- Hollow shaft that drives a strain wave gear in a robot joint: 4.4 N m peak, 2,020 rpm, both ways.
- A 22 mm tube that turns separately runs through it.
- Heights from the front end:
  - 0 to 7: front bearing, bore 30, free to float in its housing
  - 8.7 to 22.2: wave generator, bore 33, pressed on from the front
  - 25 to 29: lip seal for a 35 mm shaft, grease in front of it
  - 55.7 to 97.7: rotor, bore 51, bonded on from the rear
  - 106 to 113: rear bearing, bore 30, which takes thrust both ways
  - 113 to 122.8: brake stack, bore 30, squeezed toward that bearing with 720 N; its two keyed plates have 3.85 mm tabs reaching in to 13.8 mm radius
  - 128.3 to 131.8: encoder cap, bore 30, stopping on the shaft's end
- The brake can put 7.3 N m into the shaft.
- 8,000 a year.

Everything goes on from one end or the other, so the diameters fall both ways from a 54 mm collar that stops the rotor. The bore is 24 mm, 1 mm clear of the inner tube all round.

Strength is no issue: under the keyway the wall is 1.7 mm, and a tube that thin all round would carry 7.3 N m at 4 MPa. Wear decides the material. 42CrMo4 is turned, the seal's land is induction-hardened to at least 45 HRC, as the lip rubs on it at 3.7 m/s, and then this land and the bearing seats are ground.

The bearing seats are 30.015 mm for a light press, and the wave generator's is 33.04 mm. The rotor's seat is 50.92 mm, leaving 0.04 mm all round for glue.

Behind the rear bearing the shaft drops to 29.95 mm, so the brake parts slide on. The groove for a 1.5 mm circlip holds their spring, which clamps the bearing's inner ring against a shoulder.

One keyway, 4 mm wide and 1.3 mm deep, runs out at the rear end. It drives both brake plates and takes the encoder's set screw.

CAD program (CadQuery, mm):

```python
"""Large motor shaft. Its front end lies at z = 2.8, and z runs toward the rear."""

import cadquery as cq

SLIP, BOND = 0.025, 0.04  # play on the radius: slip fits, glued seats
PRESS, BEARING_FIT = 0.04, 0.015  # interference on the diameter: wave generator; bearings (m5, against a shoulder)
LEAD_IN = 0.5
ROTOR_OVER = 2
CORD_ROOM = 1.2
SHIELD_T = 1.3
SEAL_W = 4
WAVE_LEFT = 0.4
SPACER_H = 2.2
BRAKE_PLATE_T = 1
STAR_T = 2
DISC_HEIGHT = 7
BOARD_T = 1.6

spline_z, spline_t = 11, 14
rotor_r, stack_z, stack, coil = 25.5, 60.5, 38, 5.5
shaft_r, shaft_bore, bearing_w, clip_t, groove_r = 15, 24, 7, 1.5, 14.3
snap, keyway = (1.5, 2.3, 0.6), (4, 1.3)
clutch, shim_t = (4, 0.55, 5.5), 1

cross_z = spline_z + spline_t  # crossed roller bearing
cam_r = shaft_r + 1.5
stack_top = stack_z + stack
room_z = stack_top + coil + 2  # underside of the rear wall, and the height of the motor's leads
front_z = spline_z - CORD_ROOM - bearing_w  # front bearing: it floats on a wave washer
bearing_z = room_z + 1.3 + snap[0]  # rear bearing: it locates the shaft both ways
bearing_top = bearing_z + bearing_w
lip_r = cam_r + 1  # where the shaft seal runs
seal_z = cross_z + 1.5 + SHIELD_T
land_end = seal_z + SEAL_W + 1
star_z = bearing_top + SPACER_H + BRAKE_PLATE_T
clutch_z = star_z + STAR_T + BRAKE_PLATE_T
shim_z = clutch_z + clutch[0] * clutch[1] + WAVE_LEFT
clip_z = shim_z + shim_t
board_z = star_z + 7.5
board_top = board_z + BOARD_T
disc_z = board_top + DISC_HEIGHT
shaft_end = disc_z - 0.5
keyway_r = shaft_r - keyway[1]


def motor_shaft_section():
    """Seats for front bearing, wave generator, shaft seal, rotor and rear bearing; behind these, the brake's circlip groove."""
    seat, cam, rotor, collar = shaft_r + BEARING_FIT / 2, cam_r + PRESS / 2, rotor_r - BOND, rotor_r + 1.5
    step, rotor_z, rotor_top = front_z + bearing_w, stack_z - ROTOR_OVER, stack_top + ROTOR_OVER
    tail, clip_top = shaft_r - SLIP, clip_z + clip_t
    return (
        cq.Workplane("XZ")
        .moveTo(shaft_bore / 2, front_z)
        .lineTo(seat - LEAD_IN, front_z)
        .lineTo(seat, front_z + LEAD_IN)
        .lineTo(seat, step)
        .lineTo(cam - LEAD_IN, step)
        .lineTo(cam, step + LEAD_IN)
        .lineTo(cam, cross_z)
        .lineTo(lip_r - 0.3, cross_z)
        .lineTo(lip_r, cross_z + 0.3)
        .lineTo(lip_r, land_end)
        .lineTo(lip_r + 1, land_end)
        .lineTo(lip_r + 1, rotor_z - 3)
        .tangentArcPoint((1, 1))
        .lineTo(collar, rotor_z - 2)
        .lineTo(collar, rotor_z)
        .lineTo(rotor, rotor_z)
        .lineTo(rotor, rotor_top - LEAD_IN)
        .lineTo(rotor - LEAD_IN, rotor_top)
        .lineTo(cam_r + 1, rotor_top)
        .tangentArcPoint((-1, 1))
        .lineTo(cam_r, bearing_z)
        .lineTo(seat, bearing_z)
        .lineTo(seat, bearing_top - 0.5)
        .lineTo(tail, bearing_top)
        .lineTo(tail, clip_z - 0.1)
        .lineTo(groove_r, clip_z - 0.1)
        .lineTo(groove_r, clip_top)
        .lineTo(tail, clip_top)
        .lineTo(tail, shaft_end - 0.3)
        .lineTo(tail - 0.3, shaft_end)
        .lineTo(shaft_bore / 2, shaft_end)
        .close()
    )


keyway_start = bearing_top + SPACER_H  # the middle of the keyway's round end

shaft = motor_shaft_section().revolve(360, (0, 0), (0, 1))

# drives the brake plates and the encoder disc
key_slot = (
    cq.Workplane("YZ")
    .workplane(offset=keyway_r)
    .center(0, keyway_start + 15)
    .slot2D(30 + keyway[0], keyway[0], 90)
    .extrude(2)
)

result = shaft.cut(key_slot)
```
